Control surface for the right wing of a 60 km/h cargo drone. It steers both pitch and roll, so both ends must follow the servo closely.
- Hinge: a tape along the top of the wing's trailing edge, which is 6.2 mm thick, with a 0.8 mm gap.
- Travel: 25 degrees up, 45 down.
- The hinge line has 700 mm free, ending at the wing tip. Area needed: about 0.05 m².
- Hinge moment: 0.16 N m, spread along the span.
- A flat horn, 2 mm thick, is glued in. Its foot reaches from 14 to 38 mm behind the hinge. The servo can stand anywhere along the span.
- It must weigh little, as all its mass is behind the balance point.
- Wet grass at landing. 1,200 a year, as cheap as can be.

Twist decides this part. A flat 5 mm foam-core board, 700 × 72 mm, gives the area, and its kraft faces supply nearly all the stiffness; bare foam would be far too soft. Plain kraft loses most of that stiffness when soaked, and the drone lands in wet grass, so I chose a board with water-resistant kraft faces. They are sized, not waxed, so that the hinge tape and the horn's glue still hold. After routing, the cut edges are sealed with water-based varnish, as solvents dissolve a polystyrene core. This adds about 1 g. The horn's slot is left bare, and the glue that fills it seals it.

The horn goes in the middle, 350 mm from each end. With the load spread evenly, twist grows with the square of the length, so a horn at one end would give four times as much. I estimate 1 degree from horn to tip at 0.16 N m, to be tested both dry and wet.

The hinge is on the top face, so the lower front edge would hit the wing on the way down. A 45-degree bevel, 4.5 mm deep, frees the full 45 degrees and leaves a 0.5 mm land under the tape. Upward travel needs no relief.

The outline is die-cut, with a 14 mm radius at the outer rear corner. A router then cuts the bevel and the horn's slot, 2.2 mm wide.

The model, in FreeCAD:

```python
"""Right elevon, of foam board with water-resistant kraft faces. Its cut edges are varnished, but not the horn's slot."""

import FreeCAD as App
import Part
from FreeCAD import Vector

BOARD = 5  # fuselage, ribs, fin and elevons
PLY = 2
SLOT_PLAY = 0.2
PANEL = 500
SPAN = 4 * PANEL
ELEVON_L, ELEVON_W, ELEVON_R = 700, 72, 14
ELEVON_Y = SPAN / 2 - ELEVON_L
BEVEL_LAND = 0.5
LINK_Y = ELEVON_Y + ELEVON_L / 2
HORN_FOOT, HORN_SLOT_W = (-38, -14), PLY + SLOT_PLAY


def make_right_elevon():  # estimate, to be tested: with its kraft faces it twists 1 degree from horn to end under 0.16 N m
    elevon = Part.makeBox(ELEVON_W, ELEVON_L, BOARD, Vector(-ELEVON_W, -ELEVON_L, -BOARD))
    corner = Vector(-ELEVON_W, -ELEVON_L, -BOARD / 2)
    elevon = elevon.makeFillet(ELEVON_R, [e for e in elevon.Edges if e.CenterOfMass.distanceToPoint(corner) < 0.01])
    hinge = [e for e in elevon.Edges if abs(e.BoundBox.XMin) < 0.01 and abs(e.BoundBox.ZMax + BOARD) < 0.01]
    elevon = elevon.makeChamfer(BOARD - BEVEL_LAND, hinge)

    # slot for the horn
    x0, x1 = HORN_FOOT
    y, r = ELEVON_Y - LINK_Y, HORN_SLOT_W / 2
    slot = Part.Wire([
        Part.LineSegment(Vector(x0, y - r, 0), Vector(x1, y - r, 0)).toShape(),
        Part.Arc(Vector(x1, y - r, 0), Vector(x1 + r, y, 0), Vector(x1, y + r, 0)).toShape(),
        Part.LineSegment(Vector(x1, y + r, 0), Vector(x0, y + r, 0)).toShape(),
        Part.Arc(Vector(x0, y + r, 0), Vector(x0 - r, y, 0), Vector(x0, y - r, 0)).toShape(),
    ])
    return elevon.cut(Part.Face(slot).extrude(Vector(0, 0, -BOARD)))


result = make_right_elevon()
Part.show(result)
```
